- Closes the top of an electronics case and lets cooling air in above the power supply.
- Datum: x from the case's rear face, y from its centre line, depth down from the case's top edge.
- Case sides: 213 mm apart inside. M3 screws come through them at x 80, 250 and 420, 10 mm down.
- Rear wall: inner face at x 1.5, one M3 screw at y 3, 10 mm down. Its side flanges end 16 mm down and can carry the cover.
- A recess takes the corner x < 45, y < −14; its walls are 1.5 mm thick and reach the top edge.
- Front: panel back at x 453; a rail 24 mm deep supports the underside there. From x 450 the case sides turn in behind the panel, up to 4.5 mm below the top edge.
- Air: at least 1,700 mm² open between x 334 and 419, no hole above 12 mm.
- Load: a hand of 100 N at mid-length or near either end.
- Removed for service; 1,500 a year.

The cover drops between the case sides, so its top is flush and the screws enter from outside. I punch and fold it from 1.2 mm galvanised steel, 212.4 mm wide, which leaves 0.3 mm of play a side.

- **Flanges:** the sides turn down 16 mm, so their lower edges stand on the rear wall's flanges. They also hold six pressed-in nuts in 4.2 mm holes, since 1.2 mm of sheet is too thin to thread for repeated service.
- **Rear:** the flange is 8 mm deep, with a 16 mm tongue only where the seventh screw needs it.
- **Recess:** the corner is cut out with 0.4 mm to the walls.
- **Vents:** 172 holes of 3.8 mm give 172 × 11.3 = 1,950 mm². At 5 mm pitch the webs are 1.2 mm, one sheet thickness.
- **Load:** at mid-length the plate sinks 0.18 × 100 × 212²/(210,000 × 1.2³) = 2.2 mm. A hand directly on the vents or near either end is still to be tested.

CAD program (CadQuery, mm):

```python
"""Cover. z runs up from the case's underside; the case's top edge is at z 112.5."""

from math import radians, sin
import cadquery as cq

DEPTH, WIDTH, HEIGHT = 453, 216, 112.5
RECESS, STEP_Y = 45, -14
SHEET, COVER_SHEET = 1.5, 1.2  # inside bend radius: one thickness
FLANGE = 16
SEAM = 0.2
SCREW_EDGE = 10
SIDE = WIDTH / 2
INSIDE = SIDE - SHEET
COVER_PLAY = 0.3  # a side
TONGUE_Y = 3  # here the cover is screwed to the rear wall
CLINCH_D = 4.2
VENT_PITCH = 5
VENT_ROW = VENT_PITCH * sin(radians(60))
COVER_VENT = ((384, -22.5), 7, 25, 3.8)


def block(x, y, z):
    return cq.Workplane(origin=(x[0], y[0], z[0])).box(x[1] - x[0], y[1] - y[0], z[1] - z[0], centered=False)


def vents(first, rows, count):
    return [
        (first[0] + i * VENT_ROW, first[1] + (j + i % 2 / 2) * VENT_PITCH)
        for i in range(rows)
        for j in range(count - i % 2)
    ]


bend = 2 * COVER_SHEET  # outside radius
under, edge = HEIGHT - COVER_SHEET, INSIDE - COVER_PLAY
tail, nose, step = SHEET + COVER_SHEET / 2 + bend, DEPTH - 2 * SHEET - 1, STEP_Y + 2 * SHEET + SEAM
flat = edge - COVER_SHEET / 2 - bend

# top with its two side flanges
cover = (
    cq.Workplane("YZ", origin=(tail, 0, 0))
    .polyline([
        (-edge, HEIGHT - FLANGE),
        (-edge, HEIGHT),
        (edge, HEIGHT),
        (edge, HEIGHT - FLANGE),
        (edge - COVER_SHEET, HEIGHT - FLANGE),
        (edge - COVER_SHEET, under),
        (COVER_SHEET - edge, under),
        (COVER_SHEET - edge, HEIGHT - FLANGE),
    ])
    .close()
    .extrude(nose - tail)
    .edges("|X").edges(">>Z[-2]").fillet(COVER_SHEET)
    .edges("|X and >Z").fillet(bend)
)
cover = cover.union(block((nose, DEPTH - 3 * SEAM), (-flat, flat), (under, HEIGHT)))
cover = cover.cut(block((0, RECESS + SHEET + 2 * SEAM), (-SIDE, STEP_Y + SHEET + 2 * SEAM), (0, HEIGHT)))

# rear flange and its screw tongue
rear_flange = (
    cq.Workplane("XZ", origin=(0, step, 0))
    .moveTo(tail, HEIGHT)
    .lineTo(SHEET + bend, HEIGHT)
    .tangentArcPoint((-bend, -bend))
    .lineTo(SHEET, HEIGHT - FLANGE / 2)
    .lineTo(SHEET + COVER_SHEET, HEIGHT - FLANGE / 2)
    .lineTo(SHEET + COVER_SHEET, under - COVER_SHEET)
    .tangentArcPoint((COVER_SHEET, COVER_SHEET))
    .lineTo(tail, under)
    .close()
    .extrude(step - flat)
)
tongue = block(
    (SHEET, SHEET + COVER_SHEET), (step, TONGUE_Y + SCREW_EDGE), (HEIGHT - FLANGE, HEIGHT - FLANGE / 2)
)
cover = cover.union(rear_flange).union(tongue)

# screw holes
side_holes = (
    cq.Workplane("XZ")
    .pushPoints([(x, HEIGHT - SCREW_EDGE) for x in (80, 250, 420)])
    .circle(CLINCH_D / 2)
    .extrude(SIDE, both=True)
)
tongue_hole = (
    cq.Workplane("YZ")
    .center(TONGUE_Y, HEIGHT - SCREW_EDGE)
    .circle(CLINCH_D / 2)
    .extrude(SHEET + bend)
)
cover = cover.cut(side_holes).cut(tongue_hole)

# vents
*field, vent_d = COVER_VENT
cover = cover.cut(
    cq.Workplane(origin=(0, 0, HEIGHT))
    .pushPoints(vents(*field))
    .circle(vent_d / 2)
    .extrude(-COVER_SHEET)
)

result = cover
```
